This shelf sits on the right of a pallet truck's drive frame, with a castor below and a hydraulic power pack above. We need 300 a year, for dry indoor use.

Positions are (x forward from the back of the truck's rear housing, not from the fork tips; y outward from the centre line). The underside is 168 above the floor.

- Side plate's outer face: y 173. Skirt's inner face: y 396, with a front corner of radius 64 about (330, 332) and a front bowed to radius 1,194, which reaches x 444 on the centre line.
- A finished pivot post fills x 134 to 190 out to y 205, and must not be pulled by weld heat. Its pin sticks out at x 162.
- Lifting gear moves behind x 64, and a lever moves between there and the post, out to y 191.
- Castor: centred (258, 261), top plate 80 × 100, M8 bolts on 60 × 80. It pushes up with 4.4 kN at worst.
- Power pack foot: M8 at (221, 262) and (221, 322).
- A 60 mm square scanner drops in from above at (344, 354), turned 58° outward, with M4 screws at (303, 368) and (374, 323).
- An 8 mm peg for the hood, a slotted spring pin, stands at (200, 386).

The castor sets the thickness. Between side plate and skirt the span is 223 mm, and 4.4 kN at 88 mm from the side plate gives 235 N·m. Even if only a strip as wide as the castor's plate worked, 80 × 12.7² / 6 = 2,150 mm³ would see 109 MPa. So 12.7 mm S355 is enough, and it is thick enough to tap M8 directly.

The plate is laser-cut and welded to the side plate and the skirt. Its round holes are drilled, for the 3.3 mm that an M4 thread needs is too small to laser through 12.7 mm. Its outer edge follows the skirt's inside. Its rear edge stops at x 72, clear of the lifting gear.

Around the pivot post the edge steps back to leave 3 mm, so no weld touches the post, and a small notch makes room for the pin's end. The scanner's pocket is 66 wide, 3 mm clear on each side, and runs out through the rounded corner. The peg's hole is 8 mm for a press fit.

The part in CadQuery (millimetres):

```python
"""Right shelf. Outward from the truck's centre line is -y here; z = 0 is the floor."""

import math
import cadquery as cq


def sin(angle):
    return math.sin(math.radians(angle))


def cos(angle):
    return math.cos(math.radians(angle))


def tan(angle):
    return math.tan(math.radians(angle))


def polar(radius, angle, centre=(0, 0)):
    return centre[0] + radius * cos(angle), centre[1] + radius * sin(angle)


def grid(u, v, centre=(0, 0)):
    return [(centre[0] + a * u / 2, centre[1] + b * v / 2) for a in (-1, 1) for b in (-1, 1)]


T6 = 6.35
T13 = 12.7
BODY_HALF, NOSE_X, FRONT_R, CORNER_R = 402, 450, 1200, 70
ROLL_FLAT = 8  # straight between two rolled arcs
FRONT_ARC = math.degrees(math.asin((BODY_HALF - CORNER_R) / math.hypot(FRONT_R - CORNER_R, ROLL_FLAT)) - math.atan2(ROLL_FLAT, FRONT_R - CORNER_R))
FRONT_CENTRE = (NOSE_X - FRONT_R, 0)
CORNER_X, CORNER_Y = FRONT_CENTRE[0] + (FRONT_R - CORNER_R) * cos(FRONT_ARC) - ROLL_FLAT * sin(FRONT_ARC), BODY_HALF - CORNER_R
HOOD_X = 158
HOOD_WALL = 4
HOOD_DRAFT = 1.5
HOOD_FOOT_X = 200
HOOD_FOOT = (40, 22, 24)
PEG_D = 8
CHEEK_Y, LINK_GAP = 160, 20
POST_Y = CHEEK_Y + T13 + LINK_GAP
POST_X = (134, 190)
SHELF_Z, SHELF_BACK, POST_ROOM = 168, 72, 3
CASTOR_AT = (258, 261)
CASTOR_BOLTS = (60, 80)
SCANNER_ANGLE = 58
SCANNER_OUT = 26
SCANNER_SIDE = 60
SCANNER_WINGS = [(16, y) for y in (-42, 42)]
ROCKER_AT = (22, 104)
LEVER = (140, 55)
LEVER_PIN = (ROCKER_AT[0] + LEVER[0], ROCKER_AT[1] + LEVER[1])
PUMP_FOOT_SCREWS = [(221, y) for y in (-322, -262)]

HOOD_PEG = (HOOD_FOOT_X, -(BODY_HALF - HOOD_WALL - (HOOD_FOOT_X - HOOD_X) * tan(HOOD_DRAFT) - HOOD_FOOT[1] / 2))

post = (POST_X[1] + POST_ROOM, POST_Y + T13 + POST_ROOM)

# the outer edge follows the inside of the skirt
corner = (CORNER_X, -CORNER_Y)
corner_r, front_r = CORNER_R - T6, FRONT_R - T6
inner_y = -(CHEEK_Y + T13)
front_end = math.degrees(math.asin(inner_y / front_r))

plate = (
    cq.Workplane("XY", origin=(0, 0, SHELF_Z))
    .moveTo(SHELF_BACK, -BODY_HALF + T6)
    .lineTo(CORNER_X, -BODY_HALF + T6)
    .threePointArc(polar(corner_r, -(90 + FRONT_ARC) / 2, corner), polar(corner_r, -FRONT_ARC, corner))
    .lineTo(*polar(front_r, -FRONT_ARC, FRONT_CENTRE))
    .threePointArc(polar(front_r, (front_end - FRONT_ARC) / 2, FRONT_CENTRE), polar(front_r, front_end, FRONT_CENTRE))
    .lineTo(post[0], inner_y)
    .lineTo(post[0], -post[1])
    # room for the lever's pin
    .lineTo(LEVER_PIN[0] + 15, -post[1])
    .lineTo(LEVER_PIN[0] + 15, -(POST_Y + T13 + 12))
    .lineTo(LEVER_PIN[0] - 15, -(POST_Y + T13 + 12))
    .lineTo(LEVER_PIN[0] - 15, -post[1])
    .lineTo(SHELF_BACK, -post[1])
    .close()
    .extrude(T13)
)

# the scanner drops in here
scanner_plane = cq.Plane(
    origin=(CORNER_X, -CORNER_Y, SHELF_Z),
    xDir=(cos(SCANNER_ANGLE), -sin(SCANNER_ANGLE), 0),
    normal=(0, 0, 1),
)
scanner = (
    cq.Workplane(scanner_plane)
    .center(SCANNER_OUT + 14, 0)
    .rect(SCANNER_SIDE + 50, SCANNER_SIDE + 6)
    .extrude(T13)
    .edges("|Z")
    .fillet(6)
)
wing_holes = cq.Workplane(scanner_plane).pushPoints(SCANNER_WINGS).circle(4 / 2).extrude(T13)
plate = plate.cut(scanner).cut(wing_holes)

plate = (
    plate.pushPoints(grid(*CASTOR_BOLTS, (CASTOR_AT[0], -CASTOR_AT[1])) + PUMP_FOOT_SCREWS)
    .circle(8 / 2)
    .cutBlind(T13)
    .pushPoints([HOOD_PEG])
    .circle(PEG_D / 2)
    .cutBlind(T13)
)

result = plate
```
